The base carries a 5 kg robot arm on a pedestal and takes in its supply lead. Heights count from the pedestal's face, angles about the first joint's axis.

- Pedestal: 200 mm across, four M8 threads on a 142 mm circle at 0°, 90°, 180° and 270°; two 6 mm dowels on that circle at 45° and 225°, standing up to 6 mm high.
- First joint: its turning housing begins at 119 mm. From there a 108 mm g6 spigot, which stands still, reaches down to 105 mm, with sixteen radial M4 threads at 112 mm, every 22.5° from 11.25°, and a 4 mm key pin at 114 mm and 0°. With the joint at zero, the housing's mark stands at 90°.
- Seam: a trim ring from 104.5 to 107 mm, and above it a rubber band that covers the screws and seals on the turning housing. Both sit on a 116 mm neck and are 120 mm outside.
- Supply socket: 28 mm square flange, four M3 screws on a 22.6 mm square, 20 mm body; at 135°, 36 mm up.
- A 127 mm cover, 2 mm thick, closes the underside with four M3 screws on a 119 mm circle.
- Load: 204 N m, bending or twisting.
- Bolts must be reachable with the arm fitted.
- Indoors, splashes. 400 a year.

A hollow, flared body with a few accurate faces suits a casting. At 400 a year, sand-cast A356 avoids a metal die, and turning makes the fits.

The outside grows from 120 mm to a 160 mm foot, so the bolts stand outside the wall. Four drafted scallops give a key and washer room over 8 mm of foot. At 204 N m the most loaded bolt sees 204,000 × 151 / 35,682 = 863 N, little for an M8.

The bore tapers from 110 mm below to 102 mm above, which gives the core draft and leaves a shoulder for the spigot. The neck has sixteen countersunk holes and a key slot.

A 40 mm flat, 62 mm from the axis, takes the socket's flange, whose diagonal is at most 39.6 mm. About 8 mm of wall remains there for the M3 threads. The cover lies in a 5.5 mm deep recess, so it never touches the pedestal.

The part in CadQuery (millimetres):

```python
"""Base."""

import math
import cadquery as cq

LEAD = 0.5  # lead-in chamfer of bores and spigots
SLIP = 0.04  # comes off the diameter of a sliding seat (H7/g6)
SUNK_HEAD = {4: (8.96, 2.5)}  # ISO 10642: head diameter, key
CLEAR = {4: 4.5, 8: 9}  # clearance holes
PIN_D = 4

LARGE_D = 120
LARGE_R = LARGE_D / 2
SEAM = 12
SPIGOT_D = 108
COUPLING_N = 16
COUPLING_SCREW = 4
COUPLING_Z = -7
SPIGOT, SHOULDER, NECK_GAP = 14, 3, 0.5  # coupling: depth of the spigot, the shoulder it stops on, gap at the neck's end
HEAD_SINK = 0.2  # coupling screws lie this far under the neck
DRAW = 0.08  # countersinks lie this much nearer the shoulder than the threads, so that the heads bear and wedge the seam shut
KEY_SLOT_Z = -7.5
BAND_T = 2
TRIM_W = 2.5
MARK_R = 1.5
MARK_DEPTH = 0.3
MARK_ANGLE = -90
NECK_MARK = 4
BASE_H, FOOT_D, FOOT_RIM, FLARE_H = 107, 160, 3, 68
BASE_BORE = 110
COVER_D = 128
COVER_DEPTH = 5.5
COVER_PCD = 119
COVER_HOLE = 6
BOLT_PCD, BOLT_SPOT, SPOT_DEPTH, SCALLOP_W, FOOT_T = 142, 17, 1.6, 18, 8  # the spot face takes an ISO 7089 M8 washer
DOWEL_D, DOWEL_DEPTH = 6, 7
SOCKET_ANGLE, SOCKET_Z, SOCKET_R, SOCKET_SPOT = 135, 36, 62, 40
SOCKET_HOLES = 22.6
SOCKET_BORE = 20

NECK_R = LARGE_R - BAND_T
BASE_NECK = BASE_H + SEAM


def polar(r, angle, z=0):
    return r * math.cos(math.radians(angle)), r * math.sin(math.radians(angle)), z


def evenly(n, start=0):
    return [start + 360 * k / n for k in range(n)]


def radial(r, angle, z):
    """A place on a round wall, looking outward."""
    return cq.Workplane(cq.Plane(origin=polar(r, angle, z), xDir=(0, 0, 1), normal=polar(1, angle)))


def base_profile():
    bore = SPIGOT_D / 2
    return [(BASE_BORE / 2, COVER_DEPTH), (COVER_D / 2, COVER_DEPTH), (COVER_D / 2, 0), (FOOT_D / 2 - LEAD, 0), (FOOT_D / 2, LEAD),
            (FOOT_D / 2, FOOT_RIM), (LARGE_R, FLARE_H), (LARGE_R, BASE_H - TRIM_W), (NECK_R, BASE_H - TRIM_W),
            (NECK_R, BASE_NECK - NECK_GAP), (bore + LEAD, BASE_NECK - NECK_GAP), (bore, BASE_NECK - NECK_GAP - LEAD),
            (bore, BASE_NECK - SPIGOT), (bore - SHOULDER, BASE_NECK - SPIGOT)]


def cut_neck(base):
    """Machines the coupling's neck: countersunk holes, key slot and zero mark."""
    head_d = SUNK_HEAD[COUPLING_SCREW][0] + 2 * (2 * HEAD_SINK + DRAW)
    for a in evenly(COUPLING_N, 180 / COUPLING_N):
        place = radial(NECK_R + HEAD_SINK, a, BASE_NECK + COUPLING_Z - DRAW)
        base = base.copyWorkplane(place).cskHole(CLEAR[COUPLING_SCREW], head_d, 90, depth=6)
    key_slot = (
        cq.Workplane("XY", origin=(SPIGOT_D / 2, 0, BASE_NECK + KEY_SLOT_Z))
        .box(LARGE_D - SPIGOT_D, PIN_D + SLIP, SEAM, centered=(True, True, False))
    )
    mark = (
        cq.Workplane("XY", origin=polar(LARGE_R + MARK_R - MARK_DEPTH, -MARK_ANGLE, BASE_H - TRIM_W))
        .circle(MARK_R)
        .extrude(NECK_MARK, both=True)
    )
    return base.cut(key_slot).cut(mark)


def base_scallop(floor):
    """Room for a foot bolt, with draft."""
    length = FOOT_D - BOLT_PCD - 2  # between the centres of the slot's ends
    top_w = SCALLOP_W + 2.6
    return (
        cq.Workplane("XY", origin=(FOOT_D / 2, 0, floor))
        .slot2D(length + SCALLOP_W, SCALLOP_W)
        .workplane(offset=FLARE_H + 4 - floor)
        .slot2D(length + top_w, top_w)
        .loft()
    )


def make_base():
    base = cq.Workplane("XZ").polyline(base_profile()).close().revolve(360, (0, 0, 0), (0, 1, 0))
    base = cut_neck(base)

    scallop = base_scallop(FOOT_T + SPOT_DEPTH)
    for a in evenly(4):
        base = base.cut(scallop.rotate((0, 0, 0), (0, 0, 1), a))

    foot = cq.Workplane("XY")
    spots = foot.workplane(offset=FOOT_T)
    cover_seat = foot.workplane(offset=COVER_DEPTH)
    base = (
        base
        .cut(foot.polarArray(BOLT_PCD / 2, 0, 360, 4).circle(CLEAR[8] / 2).extrude(FOOT_T))
        .cut(spots.polarArray(BOLT_PCD / 2, 0, 360, 4).circle(BOLT_SPOT / 2).extrude(FLARE_H))
        .cut(cq.Workplane("XY").polarArray(BOLT_PCD / 2, 45, 360, 2).circle(DOWEL_D / 2).extrude(DOWEL_DEPTH))
        .cut(cover_seat.polarArray(COVER_PCD / 2, 30, 360, 4).circle(1.5).extrude(COVER_HOLE))
    )

    socket = (SOCKET_R, SOCKET_ANGLE, SOCKET_Z)
    return (
        base
        .cut(radial(*socket).circle(SOCKET_SPOT / 2).extrude(20))
        .cut(radial(*socket).circle(SOCKET_BORE / 2).extrude(-14))
        .cut(radial(*socket).rarray(SOCKET_HOLES, SOCKET_HOLES, 2, 2).circle(1.5).extrude(-14))
    )


result = make_base()
```
